We're building a drop-down gate for a basket that carries scaffold tubes. Its middle part is a welded frame, 1,116 mm long and 389 mm high, and I want one rail design that serves as both top and bottom.

Four uprights stand between the rails. Each is 20 mm wide along the gate and 30 mm deep, with centres 247 and 548 mm either side of the middle. Perforated panels cover part of the spaces between them. When the gate is shut, latches near the basket's ends keep it from tipping outward, and they hold this frame by its outer uprights only. The bottom rail also takes two weld-on hinges, 350 mm either side of the middle, and the top one two slanted levers, 25 mm across, at 348 mm. Tubes that shift in the basket can lean on the middle of the top rail with 300 N, outward. The gate is opened by hand many times a day, in all weather, so weight counts. That makes 200 rails a year.

The push is horizontal, so the rail should be deep in that direction and can be shallow in height. A 30 x 15 x 1.5 mm tube laid flat does that. Its 30 mm matches the depth of the uprights, so their faces are flush and the panels have a plain frame to sit in.

Between the inner uprights 474 mm is free, but these stand on a hinged bottom rail that can twist, so they are not counted on. From one outer upright to the other the top rail spans 1,096 mm. A 300 N push in the middle gives 300 x 1,096 / 4 = 82 Nm, and over 938 mm³ that is 88 MPa. Welded 6061-T6 yields at about 105 MPa beside a weld, and the middle of the rail has no weld, so it holds. On edge, the same tube would be a third weaker against this push and only a third as stiff.

The rail is 1,116 mm long, which brings its ends level with the outer uprights. It is sawn square and has no holes, so top and bottom are the same piece and can't be mixed up in the welding jig. Hinges weld to the flat underside of the lower one.

CAD program (build123d, mm):

```python
"""Gate rail, along z from one end; the gate's middle is at z = 558. Its depth lies along x, its height along y."""

import math
from build123d import *

GATE_HALF = 558
GATE_RAIL = (30, 15, 1.5)


def stock(section, length, start=0, end=0):
    """A length of bar (w, h) or tube (w, h, wall[, radius]) along z, mitred by start and end."""
    w, h, wall, radius = (*section, 0, 0)[:4]
    spare = 2 * w if start or end else 0
    with BuildSketch(Plane.XY.offset(-spare)) as profile:
        RectangleRounded(w, h, radius) if radius else Rectangle(w, h)
        if radius > wall:
            RectangleRounded(w - 2 * wall, h - 2 * wall, radius - wall, mode=Mode.SUBTRACT)
        elif wall:
            Rectangle(w - 2 * wall, h - 2 * wall, mode=Mode.SUBTRACT)
    extrude(profile.sketch, amount=length + 2 * spare)
    if spare:
        split(bisect_by=Plane((0, 0, 0), z_dir=(-math.tan(math.radians(start)), 0, 1)), keep=Keep.TOP)
        split(bisect_by=Plane((0, 0, length), z_dir=(-math.tan(math.radians(end)), 0, 1)), keep=Keep.BOTTOM)


section = GATE_RAIL
length = 2 * GATE_HALF
start = 0
end = 0

with BuildPart() as piece:
    stock(section, length, start, end)

result = piece.part
```
